Datum: output axis x = 0, motor toward +x, z up toward the output.
- This piece holds a gearmotor's motor and the lower ends of its gear axes.
- Covers meet it at z 5.5 and z 15.7, outline 23 x 12.4 mm centred at x 5.3. The upper cover has 1 mm walls and must be located.
- Motor: can 8 x 10 x 12 mm, axis x 11.6, top at z 14.6, with a 4 mm nose 0.8 mm high. Its pinion above is 2.3 mm across.
- Fixed 1.2 mm pin at x 6, lower end z 13.6. Its first gear has its underside at z 15.9 and a tip radius of 4.86 mm.
- Turning 1.2 mm pin at x 0, lower end z 11.9, pressed sideways with up to 26 N by a knock on the wheel. Its lowest gear starts at z 17.05.
- Four 1.2 mm screws pass at x -4.55 and 15.15, y ±4.55.
- Gears should be visible; 12,000 a year.

The gears mesh well only if three axes are placed accurately, so I put all three in this piece. It is injection moulded in translucent ABS, and one mould half carries the cores for both pins and the motor's nose.

The nose sits in a 4.02 mm bore, which also lets the pinion through. A flat-sided pocket only stops the can from turning. The fixed pin is pressed 0.01 mm tight into a seat 2.2 mm deep. The turning pin gets a 1.24 mm bore with about 4.7 mm of bearing, so 26 N presses it with 4.6 MPa on average, and harder at its edge as the pin bends.

Each pin's hole opens in a raised pad that carries its lowest gear. The taller pad is cut back to 5 mm from the other axis, 0.14 mm clear of the first gear's tips. Steps 0.5 mm high at both ends locate the upper cover. A shallow ring groove in the floor faces the first gear.

CAD program (CadQuery, mm):

```python
"""Middle case."""

from math import atan2, degrees, hypot, radians, tan
import cadquery as cq

DRAFT = 0.5
CASE_L, CASE_W, CASE_R, CASE_X, WALL = 23, 12.4, 1.2, 5.3, 1
LOWER_SEAM = 5.5
UPPER_SEAM = 15.7
CASE_SCREW_PITCH = (19.7, 9.1)
CORNER_BOSS_R, COVER_BOSS_R, SCREW_CHANNEL_W = 1.65, 1.42, 1.1
CASE_SCREW_CLEAR = 1.3
FLOOR_UNDER, STEP_TOP, STEP_PLAY = 14.6, 16.2, 0.1
PIN_D = 1.2
PIN_BOSS_D = 3.2
OUTPUT_PIN_Z = 11.9
IDLER_PIN_Z = 13.6
PIN_BORE = PIN_D + 0.04
IDLER_SEAT_D = PIN_D - 0.01
END_PLAY = 0.2  # at the free ends of motor and pins
PAD_RELIEF_R, BOSS_RELIEF_R = 5, 5.15  # the taller pad and the steps are cut back this far from the first gear's axis
LEAD_IN, ROOT_R = 0.3, 0.3  # chamfer of seats, radius of moulded inside corners
MOTOR_D = 10
MOTOR_FLATS = 8
MOTOR_NOSE = (4, 0.8)
MOTOR_SEAT_D, POCKET_PLAY = MOTOR_NOSE[0] + 0.02, 0.1  # the nose locates the motor, the pocket keeps it from turning
MESHES = [(0.2, 9, 47), (0.25, 10, 38), (0.35, 7, 28), (0.4, 7, 23)]
IDLER_X = MESHES[3][0] * sum(MESHES[3][1:]) / 2
MOTOR_X = IDLER_X + MESHES[0][0] * sum(MESHES[0][1:]) / 2
THRUST_PLAY = 0.1  # at each of the three thrust faces on a pin
GEAR_Z = [15.9, 17.05, 18.5]
WEB_R, WEB_DEEP = (1.8, 3.2), [0.2, 0.4, 0.5, 1.2]  # each gear's underside is recessed between hub and rim, which sinks its gates


def level(z, x=0):
    return cq.Workplane("XY", origin=(x, 0, z))


CASE_SCREWS = [(CASE_X + i * CASE_SCREW_PITCH[0] / 2, j * CASE_SCREW_PITCH[1] / 2) for i in (-1, 1) for j in (-1, 1)]


def lean(height):
    """How far a drafted wall moves over this height."""
    return height * tan(radians(DRAFT))


def case_sketch():
    return cq.Sketch().rect(CASE_L, CASE_W).vertices().fillet(CASE_R)


def room_sketch(boss_r, inset=0, end_x=None, corner_r=2 * ROOT_R):
    """The inside of the case between its walls and corner bosses."""
    start_x, end_x = CASE_X - CASE_L / 2 + WALL, end_x or CASE_X + CASE_L / 2 - WALL
    return (
        cq.Sketch()
        .push([((start_x + end_x) / 2, 0)])
        .rect(end_x - start_x - 2 * inset, CASE_W - 2 * WALL - 2 * inset)
        .push(CASE_SCREWS)
        .circle(boss_r + inset, mode="s")
        .clean()
        .reset()
        .vertices()
        .fillet(corner_r)
    )


def motor_sketch(grow=0):
    return cq.Sketch().circle(MOTOR_D / 2 + grow).rect(MOTOR_FLATS + 2 * grow, 2 * MOTOR_D, mode="i")


def pocket_sketch(grow):
    """The motor's pocket, about its axis. The two screws beside it run in channels that are open to it."""
    pocket = motor_sketch(grow)
    for x, y in CASE_SCREWS[2:]:
        dx = x - MOTOR_X
        pocket = pocket.push([(dx / 2, y / 2)]).rect(hypot(dx, y), SCREW_CHANNEL_W, angle=degrees(atan2(y, dx)))
    return pocket.clean().reset()


def hollow(depth, boss_r, end_x):
    """A room that narrows from its mouth by the draft, with a rounded floor."""
    mouth = room_sketch(boss_r, end_x=end_x)
    floor = room_sketch(boss_r, lean(depth), end_x, 2 * ROOT_R - lean(depth))
    return (
        level(LOWER_SEAM)
        .placeSketch(mouth, floor.moved(cq.Location((0, 0, depth))))
        .loft(ruled=True)
        .faces(">Z")
        .edges()
        .fillet(ROOT_R)
    )


def middle_case_room():
    """The motor's pocket with its lead-ins, the empty room beside it, and the four screw holes."""
    depth = FLOOR_UNDER - LOWER_SEAM
    grow = POCKET_PLAY / 2 + lean(depth)
    room = hollow(depth, CORNER_BOSS_R, MOTOR_X - MOTOR_FLATS / 2 - grow - WALL)
    # A boss stays under each gear pin
    for x, pin_z in ((0, OUTPUT_PIN_Z), (IDLER_X, IDLER_PIN_Z)):
        height = FLOOR_UNDER - (pin_z - WALL)
        boss = cq.Solid.makeCone(
            PIN_BOSS_D / 2, PIN_BOSS_D / 2 - lean(height), height, cq.Vector(x, 0, FLOOR_UNDER), cq.Vector(0, 0, -1)
        )
        room = room.cut(cq.Workplane(obj=boss))
    room = room.union(level(LOWER_SEAM, MOTOR_X).placeSketch(pocket_sketch(grow)).extrude(depth, taper=DRAFT))
    room = room.union(
        level(LOWER_SEAM, MOTOR_X).placeSketch(motor_sketch(grow + LEAD_IN / 2)).extrude(2 * LEAD_IN, taper=15)
    )
    seat_lead = cq.Solid.makeCone(
        (MOTOR_SEAT_D + LEAD_IN) / 2, MOTOR_SEAT_D / 2, LEAD_IN, cq.Vector(MOTOR_X, 0, FLOOR_UNDER), cq.Vector(0, 0, 1)
    )
    room = room.union(cq.Workplane(obj=seat_lead))
    length = UPPER_SEAM - LOWER_SEAM
    for x, y in CASE_SCREWS:
        screw_hole = cq.Solid.makeCone(
            CASE_SCREW_CLEAR / 2,
            CASE_SCREW_CLEAR / 2 + lean(length),
            length,
            cq.Vector(x, y, UPPER_SEAM),
            cq.Vector(0, 0, -1),
        )
        room = room.union(cq.Workplane(obj=screw_hole))
    return room


def web_recess(k):
    """The ring between hub and rim in the underside of the wheel of mesh k."""
    deep = WEB_DEEP[k]
    slope = deep * tan(radians(6 * DRAFT))
    return (
        cq.Workplane("XZ")
        .polyline([(WEB_R[0], 0), (WEB_R[1], 0), (WEB_R[1] - slope, deep), (WEB_R[0] + slope, deep)])
        .close()
        .revolve(360, (0, 0, 0), (0, 1, 0))
        .faces(">Z")
        .edges()
        .fillet(ROOT_R / 2)
    )


case = level(LOWER_SEAM, CASE_X).placeSketch(case_sketch()).extrude(UPPER_SEAM - LOWER_SEAM, taper=DRAFT)

# A step at each end of the gear floor locates the gear cover
steps = (
    level(UPPER_SEAM)
    .placeSketch(room_sketch(COVER_BOSS_R, STEP_PLAY / 2))
    .extrude(STEP_TOP - UPPER_SEAM)
    .cut(level(UPPER_SEAM, IDLER_X).rect(2 * BOSS_RELIEF_R, CASE_W).extrude(STEP_TOP - UPPER_SEAM))
)
case = case.union(steps).cut(middle_case_room())

# The first gear is too thin to sink its gates whole, so a groove like its recess faces it in the floor
groove = web_recess(0).rotate((0, 0, 0), (1, 0, 0), 180).translate((IDLER_X, 0, UPPER_SEAM))
case = case.cut(groove)

# The output pin's bearing and the idler pin's seat, each in the thrust pad of its lowest gear
for x, d, floor_z, gear_z in (
    (0, PIN_BORE, OUTPUT_PIN_Z - END_PLAY, GEAR_Z[1]),
    (IDLER_X, IDLER_SEAT_D, IDLER_PIN_Z, GEAR_Z[0]),
):
    pad_z = gear_z - THRUST_PLAY
    pad = level(UPPER_SEAM, x).circle(PIN_BOSS_D / 2).extrude(pad_z - UPPER_SEAM)
    if pad_z > GEAR_Z[0]:
        pad = pad.cut(level(UPPER_SEAM, IDLER_X).circle(PAD_RELIEF_R).extrude(pad_z - UPPER_SEAM))
    case = (
        case.union(pad)
        .copyWorkplane(level(pad_z, x))
        .pushPoints([(0, 0)])
        .cskHole(d, d + LEAD_IN, 50, depth=pad_z - floor_z)
    )

case = case.cut(level(FLOOR_UNDER, MOTOR_X).circle(MOTOR_SEAT_D / 2).extrude(STEP_TOP - FLOOR_UNDER))

result = case
```
